The driven wheels of an indoor robot need a quiet, gripping tread for tiles, carpet and wet-mopped floors, at 1.2 m/s with 150 N on each wheel and up to 10 N m of torque. Centred on the wheel's middle, the steel rim is 104 mm across and 36 mm wide, with a flange 107 mm across and 2 mm wide at its inner end, and its axis runs 70 mm above the floor. The wheel works in an opening 54 mm wide, the robot often turns on the spot, and 4,000 are needed a year.

The axis height fixes the outside at 140 mm, which leaves 18 mm of solid rubber over the rim. Solid natural rubber grips, runs quietly and can't go flat.

The tyre is 40 mm wide, so it covers both edges of the rim and keeps 7 mm of room on each side in the opening. The tread is crowned by 3 mm: contact stays near its middle, which eases the scrubbing when the robot turns on the spot. Its corners are rounded by 6 mm.

The bore is 104.1 mm and slides over the rim with adhesive. A recess at one end fits over the rim's flange, which stops the tyre at the right place. At 10 N m the bond carries about 190 N over 11,000 mm², less than 0.02 MPa.

It is compression moulded with the mould parted on the middle of the tread, where the crown lets both halves come away.

The part in CadQuery (millimetres):

```python
"""Tyre."""

import cadquery as cq

wheel_d, tyre_w, tyre_crown = 140, 40, 3
rim_d = 104
rim_w = 36
rim_flange = (107, 2)

bore, r, z = rim_d / 2 + 0.05, wheel_d / 2, tyre_w / 2
rebate, stop = rim_flange[0] / 2 + 0.2, rim_flange[1] - rim_w / 2
section = (
    cq.Sketch()
    .segment((r - tyre_crown, -z), (rebate, -z))
    .segment((rebate, stop))
    .segment((bore, stop))
    .segment((bore, z))
    .segment((r - tyre_crown, z))
    .arc((r - tyre_crown, z), (r, 0), (r - tyre_crown, -z))
    .assemble()
    .reset()
    .vertices(">X")
    .fillet(6)
    .reset()
)

result = cq.Workplane("XZ").placeSketch(section).revolve(360, (0, 0, 0), (0, 1, 0))
```
